When a robot vacuum stops, dust must not fall back out of its bin through the inlet, and while it runs, the incoming dirt should be thrown forward, away from the filter above. This part does both. The inlet ends in a level oval opening, 55 x 12 mm, with air coming up from below at about 350 Pa of suction. From the opening's centre, two upright 2 mm pegs stand 7.3 mm to the rear and 16 mm to each side; they get heads 3.6 mm across. The bin's back wall is 4.6 mm behind the pegs' centres. The filter is 11.8 mm above the opening. Nothing but the air moves the part, it is rinsed now and then, and it opens thousands of times. The line uses 100,000 a year.

A sheet that bends at its rear edge needs no hinge pin that dust could jam. Silicone 0.5 mm thick bends easily, survives rinsing and lies down again when the air stops.

The sheet is 58 x 19 mm with 4 mm corners. It overlaps the opening by about 1.5 mm at the front and sides, enough to close it. At the rear it runs on past the pegs, so that the holes don't tear out, and ends 0.4 mm short of the bin's back wall.

The free part is about 13 mm deep. At 45 degrees it rises 9 mm and stays under the filter, and it turns the dirt forward.

It weighs about 0.6 g over 630 mm², so its weight asks for only 9 Pa. Bending takes more than that; whether it opens fully at 350 Pa is to be tested. Two 2.1 mm holes fit over the pegs. The outline is cut flat on a steel-rule die.

The part in CadQuery (millimetres):

```python
"""Inlet flap. Hinged at the back: it lifts in the air stream, turns the dirt forward into the box and away from the filter, and falls shut again.
The centre of the opening is at (0, -42.5, 0), and the rear is toward +y."""

import cadquery as cq

TROUGH_Y = -42.5
INLET_L = 53
INLET_W = 10
FLAP_T = 0.5
FLAP_PEG_Y = -35.2
FLAP_PEGS = [(-16, FLAP_PEG_Y), (16, FLAP_PEG_Y)]
PEG_D = 2

y0 = TROUGH_Y - INLET_W / 2 - 2.5
y1 = FLAP_PEG_Y + 4.2

peg_holes = cq.Workplane("XY").pushPoints(FLAP_PEGS).circle((PEG_D + 0.1) / 2).extrude(FLAP_T)

result = (
    cq.Workplane("XY")
    .center(0, (y0 + y1) / 2)
    .rect(INLET_L + 2 * 2.5, y1 - y0)
    .extrude(FLAP_T)
    .edges("|Z")
    .fillet(4)
    .cut(peg_holes)
)
```
